Needed: 200 a year of the removable lower closure for a flat ring light, opened at the bench for repairs. Sizes in mm from the centre of its lower face, z up.

- Frame: a recess 208 square and 1.5 deep, corners R3, the one at -x, -y cut by 6. Eight M2 threads at x, y = 0 or ±92.
- A loose glass plate lies against the lower face, so nothing may stand out.
- Four tool spacers, 8 across, press on the lower face at (±92, ±60). M4 screws pass from them into the frame.
- A camera looks through an octagonal opening 125 across, corners cut by 17, R1.5, lined by a window that starts at z 1.6.
- A cable sleeve lies in a 5.2 hole along x at y -101, z 3.7, from the left edge to x -96.5. Don't pinch it.
- Clean-room air, IP40.

The recess is 1.5 mm deep and the lower face must be flush, so this is a flat 1.5 mm sheet. I laser-cut it from 5052-H32 and anodise it. It is 0.2 mm smaller than the recess all round, a gap well under IP40's 1 mm, and follows the cut corner, so it can't be turned to a wrong corner.

Eight countersunk M2 screws hold it. The countersinks are 4.8 mm across for 4.5 mm heads, which sinks the heads by 0.15 mm. Beyond the 1.05 mm cone, 0.45 mm of straight hole remains as a land.

The M4 screws get 4.5 mm holes, which leave a ring out to 8 mm for each spacer to bear on.

The sleeve's hole reaches down to z = 3.7 - 2.6 = 1.1 mm, 0.4 mm into the sheet. A slot 6 mm wide and 0.4 mm deep in the inner face makes room for it.

The part in CadQuery (millimetres):

```python
"""Cover."""

import cadquery as cq

SIDE = 210
OPENING = 125
OPENING_CUT = 17
OPENING_R = 1.5
COVER_T = 1.5
RIM = 1  # the frame's rim hides the cover's edge
RECESS_R = 3
KEY_CUT = 6  # the cover's cut corner at the lead: it fits one way only
PLAY = 0.2
MOUNT_CLEAR_D = 4.5
MOUNT_X, MOUNT_Y = 184, 120
MOUNTS = [(i * MOUNT_X / 2, j * MOUNT_Y / 2) for i in (-1, 1) for j in (-1, 1)]
CLEAR_D, SINK_D = 2.7, 4.8
SCREW_PITCH = 92
COVER_SCREWS = [(i * SCREW_PITCH, j * SCREW_PITCH) for i in (-1, 0, 1) for j in (-1, 0, 1) if i or j]
CABLE_Y, CABLE_Z = -101, 3.7
SLEEVE_D, SLEEVE_L, SLEEVE_OUT = 5, 9, 0.5
ENTRY_D, ENTRY_L = SLEEVE_D + PLAY, SLEEVE_L - SLEEVE_OUT  # the sleeve covers both edges of the hole
RELIEF_DEPTH = COVER_T - CABLE_Z + ENTRY_D / 2  # in the cover's corner, so that it doesn't pinch the sleeve
CHANNEL_W = 6


def octagon(across, cut, radius, height):
    return (
        cq.Workplane("XY")
        .rect(across, across)
        .extrude(height)
        .edges("|Z")
        .chamfer(cut)
        .edges("|Z")
        .fillet(radius)
    )


def cover_recess():
    half = SIDE / 2 - RIM
    return cq.Workplane("XY").polyline(
        [(-half + KEY_CUT, -half), (half, -half), (half, half), (-half, half), (-half, -half + KEY_CUT)]
    ).close()


APERTURE = octagon(OPENING, OPENING_CUT, OPENING_R, COVER_T)
SLEEVE_RELIEF = (
    cq.Workplane("XY", origin=(-SIDE / 2, CABLE_Y, COVER_T))
    .slot2D(2 * ENTRY_L + CHANNEL_W, CHANNEL_W)
    .extrude(-RELIEF_DEPTH)
)

cover = (
    cover_recess()
    .offset2D(-PLAY)
    .extrude(COVER_T)
    .edges("|Z")
    .fillet(RECESS_R - PLAY)
    .cut(APERTURE)
    .cut(SLEEVE_RELIEF)
    .faces(">Z")
    .workplane(origin=(0, 0, COVER_T))
    .pushPoints(MOUNTS)
    .hole(MOUNT_CLEAR_D)
    .faces("<Z")
    .workplane(origin=(0, 0, 0))
    .pushPoints(COVER_SCREWS)
    .cskHole(CLEAR_D, SINK_D, 90)
)

result = cover
```
